- Job: seal two beaded tube ends once, and hold itself on one of them until the nut is tight.
- Datum: tip of the holding gland's bead, on the tube's axis.
- Beads, one each side: 7.85 mm circle, 0.4 mm proud, stainless steel, not to be marked. Line bore 4.6 mm.
- Gland's head: round, 11.4 mm (+0.05/-0.1), its face 0.4 mm behind the datum. A larger collar starts at 4.8 mm.
- Nut passing over: thread core 12.75 mm.
- Entry: sideways, with the beads 1 mm apart, by a push of 10 N at most.
- Tightening: 0.18 mm of travel, shared by both beads.
- Service: nitrogen to 350 bar; dry chlorine and hydrogen chloride; high vacuum; 315 °C.
- Quantity: 300,000 a year.

The beads need soft metal and the grip needs a spring, so I stamp annealed nickel 200 strip and coin only the clip hard. Nickel also bears the dry gases.

- **Washer:** 0.7 mm thick, to enter the 1 mm gap and leave 0.52 mm between the sunk beads. The 6.1 mm bore clears the line.
- **Band:** coined to 0.4 mm, it adds 0.8 mm to the 11.4 mm head and passes the 12.75 mm core. At 0.7 mm it would add 1.4 mm and foul.
- **Arms:** two, freed by tapered slits and joined to the washer by a 3.8 mm web. They wrap about 205°, so the tips close behind the head's widest place. The 10.9 mm tip gap, measured with the edges eased, leaves each arm bent by 0.13 mm on a nominal head.
- **Slope:** the head's face closes to 0.31 mm from the washer. A 20° fall, starting 0.6 mm outside the bead circle, sinks the web's 0.4 mm inside radius below that.

No anneal may follow coining, or the arms lose their spring.

The model, in FreeCAD:

```python
"""Gasket.

The origin is the middle of the washer's face away from the holding gland, and +Z points to that gland.
The brief's datum, the tip of its bead, touches the other face at Z = WASHER_T before tightening.
"""

import math

import FreeCAD as App
import Part
from FreeCAD import Vector

HEAD_D = 11.4  # face seal 1/4 gland head, +0.05/-0.1; also the washer's rim and the band's inside
BEAD_D = 7.85  # both faces seal on this bead circle of a 1/4 face seal
BORE_D = 6.1
WASHER_T = 0.7  # annealed, 120 HV at most; faces Ra 0.25
BAND_T = 0.4  # band and web are coined hard, 200 HV at least; fitted, they pass the 12.75 core of the 9/16-18 nut
BAND_W = 2.1
TIP_GAP = 10.9  # +-0.05; each tip presses on the head by 0.13, and by 0.05 at the least
TOE_R = 4.8  # the tips close behind the head's widest place
TIP_R = 0.4
SLIT = 0.6
TAPER_Y = 3.3  # where a slit begins to narrow
ROOT_R = 0.1  # its closed end
ROOT_ARC = 140
WEB_W = 3.8
LAND = 0.6  # so far past the bead circle the face stays flat beside the web
SLOPE = 20  # degrees at which it then falls to the coined web
BEND_R = 0.4  # inside the web; sunk by the slope, it ends below the head's face
BLEND = 41  # degrees from the web at which the rim leaves its circle
EDGE_R = 0.1
RIM_R = HEAD_D / 2
OUTER_R = RIM_R + BAND_T
BAND_Z = WASHER_T + SLIT
LENGTH = BAND_Z + BAND_W
SLOPE_X = BEAD_D / 2 + LAND
SEAT_ARC = math.degrees(math.asin(TIP_GAP / HEAD_D))  # so much of each arm lies on the head and centres the washer
TOE_ARC = 180 - 2 * SEAT_ARC + 1  # the last degree is rounded off
ORIGIN = Vector(0, 0, 0)
UP = Vector(0, 0, 1)


def make_envelope():
    """The outside of washer and web: the rim runs on into the web, and the bend's radius round the back edge."""
    envelope = Part.makeCylinder(OUTER_R, LENGTH).rotated(ORIGIN, UP, 180)
    back = [e for e in envelope.Edges if e.CenterOfMass.z < EDGE_R]
    envelope = envelope.makeFillet(BEND_R + BAND_T, back)

    blend = math.radians(BLEND)
    left = Vector(RIM_R * math.cos(blend), -RIM_R * math.sin(blend), 0)
    right = Vector(left.x, -left.y, 0)
    rim = Part.makeCircle(RIM_R, ORIGIN, UP, BLEND, 360 - BLEND)
    corner = Vector(RIM_R / math.cos(blend), 0, 0)
    outline = Part.Wire([rim, Part.makeLine(left, corner), Part.makeLine(corner, right)])
    return envelope.common(Part.Face(outline).extrude(Vector(0, 0, LENGTH)))


def make_hollow():
    """The room inside the web: the coined slope down from the sealing face, then the bend."""
    hollow = Part.makeCylinder(RIM_R, HEAD_D).rotated(ORIGIN, UP, 180)
    below = Part.makeBox(2 * HEAD_D, 2 * HEAD_D, HEAD_D, Vector(-HEAD_D, -HEAD_D, -HEAD_D))
    below = below.rotated(ORIGIN, Vector(0, 1, 0), SLOPE).translated(Vector(SLOPE_X, 0, WASHER_T))
    hollow = hollow.cut(below)
    return hollow.makeFillet(BEND_R, [e for e in hollow.Edges if isinstance(e.Curve, Part.Ellipse)])


def make_slit():
    """The slit on the +y side of the web."""
    def root_point(angle):
        a = math.radians(angle)
        return Vector(0, WEB_W / 2 + ROOT_R + ROOT_R * math.cos(a), BAND_Z - ROOT_R + ROOT_R * math.sin(a))

    top, end = root_point(90), root_point(90 + ROOT_ARC)
    root = Part.Arc(top, root_point(90 + ROOT_ARC / 2), end).toShape()

    # the taper leaves the washer's face tangentially
    start = Vector(0, TAPER_Y, WASHER_T)
    dy, dz = start.y - end.y, end.z - start.z
    radius = (dy**2 + dz**2) / (2 * dz)
    half = math.atan2(dz, dy)
    middle = start + Vector(0, -radius * math.sin(half), radius * (1 - math.cos(half)))
    taper = Part.Arc(end, middle, start).toShape()

    rest = Part.makePolygon([
        start,
        Vector(0, HEAD_D, WASHER_T),
        Vector(0, HEAD_D, LENGTH),
        Vector(0, top.y, LENGTH),
        top,
    ])
    return Part.Face(Part.Wire([root, taper] + rest.Edges)).extrude(Vector(HEAD_D, 0, 0))


def make_washer():
    # web: a wall with the bend's inside radius at its foot
    foot = Vector(RIM_R - BEND_R, 0, WASHER_T)
    bend_end = Vector(RIM_R, 0, WASHER_T + BEND_R)
    bend_middle = Vector(
        RIM_R - BEND_R + BEND_R * math.sqrt(0.5), 0, WASHER_T + BEND_R - BEND_R * math.sqrt(0.5)
    )
    bend = Part.Arc(bend_end, bend_middle, foot).toShape()
    wall = Part.makePolygon([
        foot,
        Vector(OUTER_R, 0, WASHER_T),
        Vector(OUTER_R, 0, BAND_Z + EDGE_R),
        Vector(RIM_R, 0, BAND_Z + EDGE_R),
        bend_end,
    ])
    profile = Part.Face(Part.Wire([bend] + wall.Edges)).rotated(ORIGIN, UP, -90)
    web = profile.revolve(ORIGIN, UP, 180)

    # two slits, which free the arms and taper toward the web
    slit = make_slit()
    web = web.cut(slit).cut(slit.mirror(ORIGIN, Vector(0, 1, 0)))

    # sealing ring
    washer = web.fuse(Part.makeCylinder(HEAD_D, WASHER_T))
    washer = washer.common(make_envelope())
    washer = washer.cut(make_hollow())
    washer = washer.cut(Part.makeCylinder(BORE_D / 2, 2 * LENGTH, Vector(0, 0, -LENGTH)))
    bore_edges = [
        e for e in washer.Edges
        if isinstance(e.Curve, Part.Circle) and abs(e.Curve.Radius - BORE_D / 2) < 1e-5
    ]
    return washer.makeFillet(EDGE_R, bore_edges)


def arm_line(out):
    """Both arms, from tip to tip, so far out from their inside; the web is at -x."""
    seat_end = math.radians(180 - SEAT_ARC)
    toe_x = (RIM_R - TOE_R) * math.cos(seat_end)
    toe_y = (RIM_R - TOE_R) * math.sin(seat_end)
    first, last = 180 - SEAT_ARC, 180 + SEAT_ARC
    return [
        Part.makeCircle(TOE_R + out, Vector(toe_x, toe_y, BAND_Z), UP, first - TOE_ARC, first),
        Part.makeCircle(RIM_R + out, Vector(0, 0, BAND_Z), UP, first, last),
        Part.makeCircle(TOE_R + out, Vector(toe_x, -toe_y, BAND_Z), UP, last, last + TOE_ARC),
    ]


def make_band():
    """The C-shaped clip: two spring arms, whose eased tips lead onto the head."""
    inside, outside = arm_line(0), arm_line(BAND_T)
    first_tip = Part.makeLine(outside[0].Vertexes[0].Point, inside[0].Vertexes[0].Point)
    last_tip = Part.makeLine(inside[-1].Vertexes[-1].Point, outside[-1].Vertexes[-1].Point)
    outline = Part.Wire(inside + [last_tip] + outside[::-1] + [first_tip])
    band = Part.Face(outline).extrude(Vector(0, 0, BAND_W)).rotated(ORIGIN, UP, 180)

    tip_edges = [e for e in band.Edges if abs(e.Length - BAND_T) < 1e-5]
    band = band.makeFillet(TIP_R, tip_edges)
    top_arcs = [
        e for e in band.Edges
        if isinstance(e.Curve, Part.Circle) and abs(e.CenterOfMass.z - LENGTH) < 1e-5
    ]
    return band.makeFillet(EDGE_R, top_arcs)


result = make_washer().fuse(make_band()).removeSplitter()
Part.show(result)
```
